Lower shell of a toy guitar's hollow tail, which plugs into the body. Millimetres; z = 0 is the body's underside.

1. Meet the upper shell's 2 mm wall, stepped inside (1.05 wide, 1.6 high), at z = 16. Outline corners (x, y, R): (-80, 60.5, 29), (-116, 10.5, 27 hollow), (-90.5, -44, 29), (0, -26.5, 10), (12, 31, 12); tangent sides R300, R80, R430, straight, R230.
2. Stay outside the electronics' room: corner (-34.5, 2, 15.5), tangent sides R206.5 to (33, -46, 9.5) and R371.5 to (55, 55, 8.5).
3. Join 5.5 bosses with 2.1 pilots, ending at z = 16: (-88, 69), (-80, 25), (-28, 58), (-96, -48), (-57, -42).
4. Rest on a body rib at z = 5. Body posts, 8.6 across there and tapering upward, hold it against 90 N: (-58, 3), (-38, -25), (-33, 30.5).
5. 100,000 yearly.

The outline and the hollow form suit an injection moulding in ABS, with 2 mm walls and 1.5 degrees of draft from the rim down. A ridge 1.5 mm high on the rim enters the upper shell's step and lines the two up.

Screws go in from below. Five wells rise to z = 16 and leave 2 mm under each head, so a 2.6 x 8 screw has 6 mm in its boss.

The posts pass through holes of 8.8 mm, 0.1 mm clear a side at z = 5. Round each hole a collar with a 2 mm wall rises to z = 13. If one collar took the whole 90 N, its two sides of 2 x 8 mm would see about 3 MPa.

The end inside the body has to stay open for the electronics, which would leave the floor's edge there free to bend. A sill follows that edge up to z = 13, about 1.2 mm thick at its top, and ties the collars together.

The part in FreeCAD (millimetres):

```python
"""Tail back."""

from math import acos, atan2, cos, degrees, pi, radians, sin, tan

import FreeCAD as App
import Part
from FreeCAD import Vector

WALL, RIB, DRAFT, FINE_DRAFT = 2, 1.2, 1.5, 0.5
LIP_H = 1.5  # stepped lip at each seam
SCREW_HOLE = 2.9
WELL_D = 5.6
SEAM = 16
BODY = ((-34.5, 2, 34, 225), (33, -46, 28, 360), (55, 55, 27, 390))
TAIL = ((-80, 60.5, 29, 300), (-116, 10.5, -27, 80), (-90.5, -44, 29, 430), (0, -26.5, 10, 0), (12, 31, 12, 230))
TAIL_PINS = ((-58, 3), (-38, -25), (-33, 30.5))  # case screws whose posts also pin the tail
TAIL_BOTTOM = 5
TAIL_EDGE = 8
TAIL_REACH, TAIL_SILL, TAIL_HOLE = 17.5, 13, 8.8  # into the body; a sill and collars round the posts stiffen its open end
TAIL_SCREWS = ((-88, 69), (-80, 25), (-28, 58))
PANEL_SCREWS = ((-96, -48), (-57, -42))


def direction(angle):
    return Vector(cos(angle), sin(angle), 0)


def quarter_turn(v):
    return Vector(-v.y, v.x, 0)


def tangent_arc(start, way, end):
    """An arc that leaves its start along a unit vector."""
    chord = end - start
    bisector = way + chord * (1 / chord.Length)
    middle = start + bisector * (chord.Length / bisector.Length**2)
    return Part.Arc(start, middle, end).toShape()


def outline(rows, z, inset=0):
    """A wire of round corners and the sides that run tangent to them."""
    sides = []
    for (x, y, r, side), (x2, y2, r2, _) in zip(rows, rows[1:] + rows[:1]):
        a, b = Vector(x, y, z), Vector(x2, y2, z)
        span, heading = (b - a).Length, atan2(y2 - y, x2 - x)
        if side:
            turn = acos(((side - r) ** 2 + span**2 - (side - r2) ** 2) / (2 * (side - r) * span))
            centre = a + direction(heading + turn) * (side - r)
            out, out2 = direction(heading + turn + pi), (b - centre) * (1 / (side - r2))
        else:
            out = out2 = direction(heading - acos((r - r2) / span))
        sides.append((a + out * (r - inset), quarter_turn(out), b + out2 * (r2 - inset), quarter_turn(out2), side))
    edges = []
    for (start, way, end, way_on, side), following in zip(sides, sides[1:] + sides[:1]):
        edges.append(tangent_arc(start, way, end) if side else Part.LineSegment(start, end).toShape())
        edges.append(tangent_arc(end, way_on, following[0]))
    return Part.Wire(edges)


def tub(rows, start, end, inset=0):
    """An outline drawn from one height to another with draft."""
    end_inset = inset + abs(end - start) * tan(radians(DRAFT))
    return Part.makeLoft([outline(rows, start, inset), outline(rows, end, end_inset)], True, True)


def post(diameter, tip, root, taper=FINE_DRAFT):
    """A round post that has this diameter at its tip and thickens toward its root."""
    height = abs(root - tip)
    root_radius = diameter / 2 + height * tan(radians(taper))
    if root < tip:
        return Part.makeCone(root_radius, diameter / 2, height, Vector(0, 0, root))
    return Part.makeCone(diameter / 2, root_radius, height, Vector(0, 0, tip))


def at(points, shape):
    return [shape.translated(Vector(x, y, 0)) for x, y in points]


def well(joint, floor):
    """The tube of a back that carries a screw's head up to a boss."""
    return post(WELL_D + 2 * RIB, joint, floor, 1)


def well_bore(joint):
    screw_hole = Part.makeCylinder(SCREW_HOLE / 2, WALL, Vector(0, 0, joint - WALL))
    return post(WELL_D, joint - WALL, -1, 1).fuse(screw_hole)


def lip(rows, z):
    """The ridge on a back's rim."""
    up = Vector(0, 0, LIP_H)
    outer = Part.Face(outline(rows, z, WALL / 2 + 0.05)).extrude(up)
    return outer.cut(Part.Face(outline(rows, z, WALL)).extrude(up))


def tail_bottom(inset=0):
    solid = tub(TAIL, SEAM, TAIL_BOTTOM + inset, inset)
    bottom = min(solid.Faces, key=lambda face: face.CenterOfMass.z)
    return solid.makeFillet(TAIL_EDGE - inset, bottom.Edges)


def tail_end():
    return tub(BODY, SEAM + 3, SEAM - 13, TAIL_REACH)


def tail_collars():
    """Collars turned so that their seam edges lie buried in the sill."""
    collar = post(TAIL_HOLE + 2 * WALL, TAIL_SILL, TAIL_BOTTOM + 1)
    return [
        collar.rotated(Vector(0, 0, 0), Vector(0, 0, 1), degrees(atan2(-y, -x))).translated(Vector(x, y, 0))
        for x, y in TAIL_PINS
    ]


def make_tail_back():
    sill = tub(BODY, TAIL_BOTTOM, TAIL_SILL, TAIL_REACH - RIB).common(tail_bottom(WALL / 2))
    return (
        tail_bottom()
        .cut(tail_bottom(WALL))
        .fuse(lip(TAIL, SEAM))
        .fuse(at(TAIL_SCREWS + PANEL_SCREWS, well(SEAM, TAIL_BOTTOM + 1.5)))
        .fuse(sill)
        .fuse(tail_collars())
        .cut(tail_end())
        .cut(at(TAIL_SCREWS + PANEL_SCREWS, well_bore(SEAM)))
        .cut(at(TAIL_PINS, post(TAIL_HOLE, TAIL_BOTTOM, SEAM)))
        .removeSplitter()
    )


result = make_tail_back()
Part.show(result)
```
